- Design the inner half of a corner piece for a pyramid puzzle; 200,000 a year.
- Datum: puzzle's middle, +z out through the tip.
- Three edge pieces surround it. Their sides are planes 3.4 mm from the middle, normals 19.5° above horizontal at 90°, 210° and 330°. Running gap: 0.2 mm.
- The edges' undersides sweep past on a 20.2 mm sphere and the centres' on a 20 mm sphere; they must hold this piece in. Turning stems inside that sphere reach parallel planes 0.6 mm beyond the middle.
- Below: a fixed core of 16 mm radius. On the axis a 3 mm ball pushes outward with about 1.9 N when its top is at z = 16.5, falling by 0.74 N/mm. It must mark each rest position; at z = 16.5 its top is 15.6 mm from the axis of any turning layer.
- Above: a three-faced shell, inner faces 20.4 mm from the middle, with a 3 mm peg down to z = 31.
- Load: 100 N on the tip at z = 60, pulling or across. Greased.

The neck decides this piece. At z = 20 the three cuts leave 3.3 mm from axis to flat, about 8 mm across. A push across the tip gives 100 N x 40 mm = 4 N m; on a round bar of that size it means about 80 MPa, twice what ABS bears. So the sliding sides are full flats that lean on the edges, and the neck is solid but for the end of the peg hole, with a 1 mm root. Half turned there is less support, and local yield is estimated from 60 to 70 N.

The foot is 3.5 mm thick and reaches 3.6 mm under the edges. A dimple 3.6 mm across with 25° sides lets the ball drop 0.6 mm and catches it within 1.8/15.6, or 6.6°, either way.

It is injection moulded in ABS with three slides, which form the sides, neck and top of the foot. Above the neck it is hollow, with 1.6 mm walls round a 5.5 mm boss for the peg.

The model, in CadQuery:

```python
"""Corner body. Three sliding sides, a neck, and a foot under the ends of three edges, with a dimple for the ball."""

from math import asin, cos, degrees, radians, sin, sqrt, tan
import cadquery as cq

FACE = 22  # middle to face
TIP = 60  # middle to the blunted tip
CUT = 3.5  # middle to each cut
GAP = 0.2  # running gap between pieces
RIDGE_R = 1.8
UPRIGHT_R = 2  # where two cuts cross; it pushes a layer that is a little out of line into place
WALL, INSIDE_R, DRAFT = 1.6, 0.6, 0.5
TRACK_R = 20  # top of the feet; the springs press the centres on it, and the edges clear it by the gap
STEP = -0.6  # middle to each cut inside the track
FOOT, FLANK, LOBE_R = 3.5, 0.4, 3.5  # a foot's thickness, the relief of its flanks and the lead-in at its corners
ROOT_R = 1
TOE_R = 0.4
GATE_FLAT = 0.3  # sets the gate's scar back from what slides past it
PEG_GRIP, PEG_PLAY = 5, 0.2  # cemented caps
CORNER_PEG_D, CORNER_BOSS_D, CORNER_BOSS_TOP, CORNER_HOLE_END = 3, 5.5, 36, 20
DIMPLE_D, DIMPLE_SLOPE = 3.6, 25
SOLE = TRACK_R - FOOT
DIMPLE_RIM = sqrt(SOLE**2 - DIMPLE_D**2 / 4)
DIMPLE_END = DIMPLE_RIM + DIMPLE_D / 2 * tan(radians(DIMPLE_SLOPE))
LEAN = degrees(asin(1 / 3))  # of a face to the upright
THIRDS = (90, 210, 330)
BLANK = 400
UP = cq.Vector(0, 0, 1)
NECK_Z = 19.2  # on the track's sphere, the neck meets the foot above this height and the toes lie below it


def normals(rise, bearings):
    return [
        cq.Vector(cos(radians(rise)) * cos(radians(a)), cos(radians(rise)) * sin(radians(a)), sin(radians(rise)))
        for a in bearings
    ]


def trihedron(distance, depth, radius):
    """The blank kept on one side of three leaning planes, the edges between them rounded."""
    blank = cq.Workplane("XY").box(BLANK, BLANK, BLANK)
    for n in normals(LEAN, THIRDS):
        plane = cq.Plane(n * distance, UP.cross(n), n)
        blank = blank.intersect(cq.Workplane(plane).rect(4 * BLANK, 4 * BLANK).extrude(depth))
    return (
        blank.edges()
        .filter(lambda e: max(map(abs, e.Center().toTuple())) < BLANK / 2 - 1)
        .fillet(radius)
    )


def on_sphere(edge, radius, z0, z1):
    return all(abs(p.Length - radius) < 0.01 and z0 < p.z < z1 for p in edge.positions([0, 0.5, 1]))


def ball(radius):
    """A sphere with its poles on the x axis and its seam underneath, clear of the piece."""
    return cq.Workplane("XY").sphere(radius).rotate((0, 0, 0), (0, 1, 0), 90)


def pin(d, z0, z1):
    """A drafted peg, boss or hole on the z axis: d across at z0, wider toward z1."""
    way = UP if z1 > z0 else UP * -1
    height = abs(z1 - z0)
    cone = cq.Solid.makeCone(d / 2, d / 2 + height * tan(radians(DRAFT)), height, cq.Vector(0, 0, z0), way)
    return cq.Workplane(obj=cone)


def sector(cut, inset, radius):
    """The wedge that the cuts leave for a piece, its edges rounded."""
    return trihedron(cut + inset, 4 * BLANK, radius)


def outside(inset=0):
    """The faces, ridges and tip of the pyramid over a piece."""
    below_tip = cq.Workplane("XY", origin=(0, 0, TIP - inset)).rect(2 * BLANK, 2 * BLANK).extrude(-2 * BLANK)
    return trihedron(FACE - inset, -4 * BLANK, max(RIDGE_R - inset, INSIDE_R)).intersect(below_tip)


def socket(peg_d, boss_top, hole_end):
    """The hole in a boss, with room for cement round the peg."""
    narrowing = 2 * (boss_top - PEG_GRIP - hole_end) * tan(radians(DRAFT))
    return pin(peg_d + PEG_PLAY - narrowing, hole_end, boss_top)


def foot():
    """Inside the track each cut steps over past the middle, so that the piece reaches under its neighbours."""
    return (
        sector(STEP, FLANK, LOBE_R)
        .intersect(ball(TRACK_R))
        .edges()
        .filter(lambda e: on_sphere(e, TRACK_R, 0, NECK_Z))
        .fillet(TOE_R)
    )


room = sector(CUT, GAP / 2 + WALL, INSIDE_R).cut(pin(CORNER_BOSS_D, CORNER_BOSS_TOP, 0))

dimple_h = DIMPLE_D * tan(radians(DIMPLE_SLOPE))
dimple = cq.Workplane(obj=cq.Solid.makeCone(DIMPLE_D, 0, dimple_h, cq.Vector(0, 0, DIMPLE_END - dimple_h), UP))

body = (
    sector(CUT, GAP / 2, UPRIGHT_R)
    .intersect(outside(WALL))
    .union(foot())
    .edges()
    .filter(lambda e: on_sphere(e, TRACK_R, NECK_Z, TRACK_R))
    .fillet(ROOT_R)
    .cut(ball(SOLE))
    .cut(dimple)
    .cut(room)
    .cut(socket(CORNER_PEG_D, CORNER_BOSS_TOP, CORNER_HOLE_END))
)

gate_y = body.val().BoundingBox().ymax - GATE_FLAT
body = body.cut(cq.Workplane("XZ", origin=(0, gate_y, 0)).rect(BLANK, BLANK).extrude(-BLANK))

result = body
```
